- Lines the pivot eye of a folding propeller blade moulded in glass-filled nylon.
- The blade's root is 24 mm wide and 5.8 mm thick. It lies between two flat plastic washers, which must bear on the root.
- It turns on the 6 mm shoulder of a steel screw, through about 100° either way when stowed, and hardly at all in flight.
- At 5000 rpm the blade pulls on the screw with about 1400 N.
- The bush must stay in the nylon for the blade's life, in rain and sun.
- Yearly need: 800.

Directly on a 6 mm screw, the nylon would carry 1400 / (6 × 5.8) = 40 MPa. A bush of 10 mm brings that down to 24 MPa and still leaves 7 mm of nylon on each side of the eye.

It is free-cutting brass, which runs on a steel screw without rusting. It is turned from bar of its own diameter, so the outside needs only its groove. That groove, 2 mm wide and 0.4 mm deep at mid-length, fills with nylon during moulding and keeps the bush from sliding out.

The bore is 6.1 mm, for free folding. The length equals the root's 5.8 mm: a longer bush would lift the washers off the nylon.

The part in build123d (millimetres):

```python
"""Blade bush."""

from functools import cache
from build123d import *

BLADE_ROOT_T = 5.8
EYE_BUSH_D, EYE_BUSH_BORE, EYE_BUSH_KEY = 10, 6.1, (2, 0.4)  # moulded into the root; the groove that keys it: width, depth


def rounded(corners):
    """Outline through corners (x, y) or (x, y, radius)."""
    with BuildSketch() as outline:
        points = [c[:2] for c in corners]
        clockwise = sum((b[0] - a[0]) * (b[1] + a[1]) for a, b in zip(points, points[1:] + points[:1])) > 0
        Polygon(*(points[::-1] if clockwise else points), align=None)
        for x, y, radius in (c for c in corners if len(c) == 3):
            fillet(outline.vertices().sort_by_distance((x, y, 0))[0], radius)
    return outline.sketch


def both_sides(half):
    return half + [(c[0], -c[1], *c[2:]) for c in reversed(half)]


def turned(profile):
    """A piece revolved about z from its half section (r, z) or (r, z, radius)."""
    with BuildPart() as piece:
        revolve(Plane.XZ * rounded(profile), axis=Axis.Z)
    return piece.part


@cache
def make_blade_bush():
    r, inner, end, (key, deep) = EYE_BUSH_D / 2, EYE_BUSH_BORE / 2, BLADE_ROOT_T / 2, EYE_BUSH_KEY
    return turned(both_sides([(inner, end), (r, end), (r, key / 2), (r - deep, key / 2)]))


result = make_blade_bush()
```
